The nose camera of a small quadcopter hangs between two upright side plates; this is the left one. Positions are (x, height above ground) in mm, with x from the frame's centre and the nose negative.

- The inner face is 10 from the centreline. All M3 screws lie in a plane 12.3 from it.
- From below, screws enter at (-66, 7) and (-25.5, 15), where the piece stands on two floors.
- From above, they enter at (-24.3, 38), under a top plate whose front edge is at x = -27.5, and at (-60.3, 41) and (-31.5, 41), under a roof. Each goes 5 deep.
- The camera is 19 or 20 wide and pivots on an M2 side screw near (-59, 28). A soft bush, 4.6 across, with room for a 1.8 web, isolates it. Tilt is set by hand.
- The roof loads the piece with 7.5 N and the top plate with up to 11.5 N. Crashes come nose first.
- Yearly need: 1,500.

Five M3 screws enter the piece edge-on, so it needs real threads in a thin plate. I mill it from 6061-T6 aluminium, 4.6 mm thick, which leaves 0.8 mm on each side of a thread. The holes are tapped 6.4 deep, and 7.5 in the rear leg, so a screw that goes 5 in never bottoms. The rear roof screw's hole breaks into the slit below it after 5.4, which still gives the screw its full 5 of thread.

The loads from the roof and the top plate are small, so for them most of the middle can go. A crash is far harder. For it the front bar and the rims keep the full 4.6 mm, but no crash force is given, so how hard a hit they stand is unproven. Before the year's 1,500 are milled, I'll crash a few trial frames nose first and widen any bar or rim that bends. A recess from outside leaves a 1.8 mm web at the camera, matched to the bush. Full thickness stays at the foot, the leg and the screw places. A window behind the curved front bar and a long slit under the top edge take out more weight.

The pivot hole is 4.6 for the bush. A plain 2.2 hole takes a 20 mm camera without it, and two slots offer other screw places. Black anodising protects the surface.

The part in CadQuery (millimetres):

```python
"""Left cheek: X along the frame from its centre, nose negative; Y the height above ground; Z outward from the inner face."""

import math

import cadquery as cq

ARM_T = 5
PLATE_T = 3
STANDOFF_L = 23
Z_ARM = 7  # underside of the foot, above ground
Z_DECK = Z_ARM + ARM_T
Z_BAY = Z_DECK + PLATE_T
Z_TOP = Z_BAY + STANDOFF_L
Z_ROOF = Z_TOP + PLATE_T
M3 = 3
M3_CORE = 2.5
M2_CLEAR = 2.2
POST_X = 24.3  # the screw under the top plate, ahead of the centre
LEG_X = 25.5  # the screws in the cheeks' legs, ahead of the centre
CHEEK_T = 4.6
FOOT_X = -66
ROOF_SCREWS_X = (-60.3, -31.5)
TOP_FRONT_X = -27.5
STEP_R = 1.6
STEP_X = TOP_FRONT_X - STEP_R
CHEEK_OUTLINE = [(-70.5, Z_ARM, 0), (-70.2, 18.5, 3), (-77.2, 25, 0.8), (-71.5, 34.8, 28), (-64.3, Z_ROOF, 0.8),
                 (-57.5, Z_ROOF, 1), (-55.5, 38.3, 2), (-37.5, 38.3, 3), (-34.3, Z_ROOF, 1), (STEP_X, Z_ROOF, 0),
                 (STEP_X, Z_TOP, STEP_R), (-19.5, Z_TOP, 0), (-19.5, 35.3, 1), (-23.6, 28, 3), (-20, Z_BAY, 0), (-29, Z_BAY, 0),
                 (-31.8, 31.2, 4.5), (-44, 31.2, 20), (-52, 28.6, 8), (-61.3, 15.5, 5), (-61.3, Z_ARM, 0)]
WEB_T = 1.8  # what the recess leaves
BAR_BACK = [(-70, 29.8, 20), (-73.6, 23.5, 1)]
BOSS_Z, ARCH_Z = 32.2, 35.6  # the plate keeps its full thickness above these; the boss takes the front roof screw
RECESS = [(-68.5, 17.5, 1), (-62.3, 17.5, 1.5), (-52.8, 30, 8), (-44, 32.6, 20), (-35, 32.6, 4), (-28, 30.5, 1), (-28, ARCH_Z, 1),
          (-54, ARCH_Z, 1), (-56.5, BOSS_Z, 1), (-68, BOSS_Z, 1), *BAR_BACK, (-68.5, 19.5, 2)]
CHEEK_WINDOW = [(-71.5, 22.2, 0.9), (-66.6, 25.4, 1), (-66.5, 28.7, 2), (-63.9, 33.6, 0.9), (-65.5, 35.2, 0.9), *BAR_BACK]
ARCH_SLIT = [(-53, 30.6, 0.85), (-44, 33.1, 20), (-35, 33.1, 4), (-28.6, 31.2, 0.85), (-28.6, ARCH_Z, 0.85), (-53, ARCH_Z, 1)]
PIVOT, PIVOT_D = (-59.3, 28.4), 4.6  # the camera's M2 side screw and washer squeeze the insert and hold the tilt
SPARE_PIVOT = (-64.2, 26.8)  # for a 20 mm camera, with the inserts out
TILT_SLOTS = [((-64.8, 23.1), (-60.8, 23.6)), ((-66.8, 19.6), (-63.4, 19.6))]  # other places for the camera's M2 screw
TAP_DEPTH, LEG_TAP_DEPTH, DRILL_SPARE = 6.4, 7.5, 0.8


def profile(corners, z=0):
    """A closed outline with rounded corners, at height z."""
    outline = cq.Workplane("XY", origin=(0, 0, z))
    for i, (x, y, radius) in enumerate(corners):
        corner = cq.Vector(x, y)
        back = (cq.Vector(*corners[i - 1][:2]) - corner).normalized()
        ahead = (cq.Vector(*corners[(i + 1) % len(corners)][:2]) - corner).normalized()
        half = back.getAngle(ahead) / 2
        setback = radius / math.tan(half)
        start = corner + back * setback
        outline = outline.lineTo(start.x, start.y) if i else outline.moveTo(start.x, start.y)
        if radius:
            middle = corner + (back + ahead).normalized() * (radius / math.sin(half) - radius)
            end = corner + ahead * setback
            outline = outline.threePointArc((middle.x, middle.y), (end.x, end.y))
    return outline.close()


CHEEK_TAPS = [*[(x, Z_ROOF, -1, TAP_DEPTH) for x in ROOF_SCREWS_X], (-POST_X, Z_TOP, -1, TAP_DEPTH),
              (FOOT_X, Z_ARM, 1, TAP_DEPTH), (-LEG_X, Z_BAY, 1, LEG_TAP_DEPTH)]

cheek = (
    profile(CHEEK_OUTLINE).extrude(CHEEK_T)
    .cut(profile(RECESS, WEB_T).extrude(CHEEK_T - WEB_T))
    .cut(profile(CHEEK_WINDOW).extrude(CHEEK_T))
    .cut(profile(ARCH_SLIT).extrude(CHEEK_T))
)
for (ax, ay), (bx, by) in TILT_SLOTS:
    length = math.hypot(bx - ax, by - ay) + M2_CLEAR
    angle = math.degrees(math.atan2(by - ay, bx - ax))
    cheek = cheek.cut(
        cq.Workplane("XY").center((ax + bx) / 2, (ay + by) / 2).slot2D(length, M2_CLEAR, angle).extrude(CHEEK_T)
    )
for place, diameter in ((PIVOT, PIVOT_D), (SPARE_PIVOT, M2_CLEAR)):
    cheek = cheek.cut(cq.Workplane("XY").center(*place).circle(diameter / 2).extrude(CHEEK_T))
for x, height, way, depth in CHEEK_TAPS:
    entry = cq.Plane(origin=(x, height, CHEEK_T / 2), xDir=(1, 0, 0), normal=(0, way, 0))
    cheek = cheek.cut(cq.Workplane(entry).circle(M3 / 2).extrude(depth))
    cheek = cheek.cut(cq.Workplane(entry).circle(M3_CORE / 2).extrude(depth + DRILL_SPARE))

result = cheek
```
